Under a robot carriage, one bracket holds two shock absorbers that stop it at either end of its track.
- Fixes to the underside of a 30 mm steel deck, with screws from above.
- Absorbers: M45 x 1.5 bodies, 46 mm screwed in, pointing opposite ways along the travel on one axis, 68 mm below the deck.
- Crash load 31 kN along that axis, either way.
- A stack of limit switches hangs from its underside, 110 mm below the deck, on two M5 screws. They sit 17.5 and 42.5 mm from the bracket's middle along the travel, both to the left as seen from the beam's wall, and 14 mm to the inner side of the axis.
- The beam's wall is 35 mm from the axis on the outer side, and the rail's seat on top of it 33 mm. A cam on the wall reaches to 20 mm from the axis, its upper edge 111 mm below the deck.
- 100 a year.

31 kN acting 68 mm below the deck tries to tip the bracket off, so it is a solid block. Bright S235 bar, 100 x 60 mm, is sawn and its ends faced to 110 mm.

The M45 thread is turned right through in one setting, which keeps both absorbers on one axis. They take up 92 of the 100 mm. The 60 mm width leaves 7.5 mm of steel beside the thread, 5 mm to the beam's wall and 3 mm to the rail's seat.

Four M12 screws on 50 x 30 mm resist the tipping, with 12.7 kN in each of the far pair. Two 12 mm dowels take the push itself at 137 MPa, so the screws need not.

The cam would pass only 1 mm below the block. A rebate 18 mm wide and 8 mm high along the lower outer edge makes that 9 mm.

The model, in CadQuery:

```python
"""Buffer block, the way up it hangs: z = 0 is its underside and the deck is at z = 110.

x runs along the travel, y = 0 is the absorbers' axis and the beam's wall is on the -y side.
"""

import cadquery as cq

SIDES = (-1, 1)
RAIL_Z = 628
BLOCK_H = 42
UNDER_Z = RAIL_Z + BLOCK_H
ROBOT_X = 2430
BUFFER_X, BUFFER_Y, BUFFER_Z = ROBOT_X, -75, 602
BUFFER_D = 45
BUMPER_L, BUMPER_W, BUMPER_H, BUMPER_SCREWS, BUMPER_REBATE = 100, 60, 110, (50, 30), (18, 8)
SWITCH_X, SWITCH_Y, SWITCH_SCREWS = BUFFER_X - 30, -23, [(-12.5, -38), (12.5, -38)]
PITCH = {5: 0.8, 12: 1.75}


def tap_drill(size, depth, spare=3):
    """Diameter and depth of the drilled hole under a thread."""
    return round(size - PITCH[size], 1), depth + spare * PITCH[size]


def tapped(body, size, depth):
    """Cuts blind threaded holes, each with its tap drill, at the points on the stack."""
    drill_d, drill_depth = tap_drill(size, depth)
    return body.cboreHole(drill_d, size, depth, drill_depth)


part = (
    cq.Workplane("XY")
    .box(BUMPER_L, BUMPER_W, BUMPER_H, centered=(True, True, False))
    .cut(  # clears the top cam
        cq.Workplane("XY", origin=(0, -BUMPER_W / 2, 0))
        .box(BUMPER_L, *BUMPER_REBATE, centered=(True, False, False))
    )
)

# screws and dowels
deck = cq.Workplane("XY", origin=(0, 0, BUMPER_H))
part = tapped(part.copyWorkplane(deck).rarray(*BUMPER_SCREWS, 2, 2), 12, 26)
part = part.copyWorkplane(deck).pushPoints([(0, s * BUMPER_SCREWS[1] / 2) for s in SIDES]).hole(12, 16)

# switches, from the underside: the YX plane faces down and takes y before x
switches = [(y + SWITCH_Y - BUFFER_Y, x + SWITCH_X - BUFFER_X) for x, y in SWITCH_SCREWS]
part = tapped(part.copyWorkplane(cq.Workplane("YX")).pushPoints(switches), 5, 14)

# buffer thread
part = (
    part.copyWorkplane(cq.Workplane("YZ", origin=(BUMPER_L / 2, 0, 0)))
    .pushPoints([(0, BUFFER_Z - UNDER_Z + BUMPER_H)])
    .hole(BUFFER_D, BUMPER_L)
)

result = part
```
